Some contacts of a 7-pin trailer socket are male. They enter rigid sleeves in the trailer's plug, 5.0 mm in bore when new and up to 5.2 mm when worn, and have to press firmly in both, because the sleeves have no spring of their own. The current is up to 16 A.

Datum is the step in the insert's hole. Forward of it the hole is 6.34 mm wide for 2.2 mm, then becomes a well at least 8.1 mm wide with its mouth at 15.7 mm; the tip must stay inside. Rearward the hole is 2.97 mm wide and 3.4 mm long. A 0.5 mm link with a 1.5 mm hole lies against its end and must be fastened there without solder.

The contact is pushed in from the front. It sees spray, −40 to +85 °C and 5,000 matings. Quantity: 400,000 a year, two per product.

The pin has to supply the spring, so it is phosphor bronze, turned, slit and nickel plated. A 0.6 mm slit makes two legs, 4.9 mm over both. Spreading each by 0.2 mm brings them to 5.3 mm, so they still press in a 5.2 mm sleeve.

Left at full diameter, the legs would be about five times too stiff. A 3.4 mm waist near the root cures that. In a 5.0 mm sleeve each leg bends by 0.15 mm: 3 × 110,000 × 0.48 × 0.15 / 10³ = 24 N. In a worn sleeve 8 N remains. The domed tip ends 14.7 mm ahead of the step, 1 mm inside the well.

Behind the legs, a 6.4 mm base and a 3.0 mm tail press into the two holes, and the shoulder between them rests on the step. The end is riveted over the link with a 2.1 mm head.

The part in OpenSCAD (millimetres):

```openscad
// Split pin, upright along z with its tip on top. The step that the brief measures from is at z = SEAT_X (-22.2), not at 0.

$fn = 96;

CONTACT_D = 5;
SLEEVE_D = 6.4;
SPLIT_D = CONTACT_D - 0.1;
SPREAD = 0.2;  // each leg is spread, and springs back 0.15 in the mating sleeve
SPLIT_X = -7.5;
SLIT_W = 0.6;
// makes the legs springy
WAIST_D = 3.4;
WAIST_X = -12;
WAIST_CONE = 2;
LINK_T = 0.5;
LINK_X = -26.1;
// a stud on each contact is riveted over its link
LINK_HOLE_D = 1.5;
STUD_D = 1.4;
HEAD_D = 2.1;
HEAD_H = 0.4;
WELL_FLOOR_X = -20;
SEAT_X = -22.2;
TAIL_D = 3;
STUD_L = (pow(LINK_HOLE_D, 2) * LINK_T + pow(HEAD_D, 2) * HEAD_H) / pow(STUD_D, 2);

// Half outline of a stud, from its shoulder at face_x to its end: riveted over the link, or straight as made.
function rivet(face_x, way, riveted) =
    let (steps = riveted
        ? [[LINK_HOLE_D, 0], [LINK_HOLE_D, LINK_T], [HEAD_D, LINK_T], [HEAD_D, LINK_T + HEAD_H], [0, LINK_T + HEAD_H]]
        : [[STUD_D, 0], [STUD_D, STUD_L], [0, STUD_L]])
    [for (s = steps) [s[0] / 2, face_x + way * s[1]]];

// Half outline of a socket contact, from its shoulder to the end of its stud.
function tail(level, riveted) = [
    [SLEEVE_D / 2, SEAT_X],
    [TAIL_D / 2, SEAT_X],
    [TAIL_D / 2, level + LINK_T],
    each rivet(level + LINK_T, -1, riveted)
];

level = LINK_X;
riveted = true;

r = SPLIT_D / 2;
waist = WAIST_D / 2;
splay = riveted ? atan(SPREAD / (SPLIT_X - r - WELL_FLOOR_X)) : 0;

module half() {
    translate([-SLEEVE_D / 2, SLIT_W / 2, WELL_FLOOR_X - 2])
        cube([SLEEVE_D, SLEEVE_D, -WELL_FLOOR_X]);
}

// with a domed tip
module leg() {
    translate([0, 0, WELL_FLOOR_X])
        rotate([-splay, 0, 0])
            translate([0, 0, -WELL_FLOOR_X])
                intersection() {
                    rotate_extrude()
                        polygon([
                            [0, WELL_FLOOR_X - 1],
                            [waist, WELL_FLOOR_X - 1],
                            [waist, WAIST_X - WAIST_CONE],
                            [r, WAIST_X],
                            for (a = [0 : 360 / $fn : 90]) [r * cos(a), SPLIT_X - r + r * sin(a)]
                        ]);
                    half();
                }
}

module pin() {
    rotate_extrude()
        polygon([[0, WELL_FLOOR_X], [SLEEVE_D / 2, WELL_FLOOR_X], each tail(level, riveted)]);
    leg();
    mirror([0, 1, 0]) leg();
}

union() pin();
```
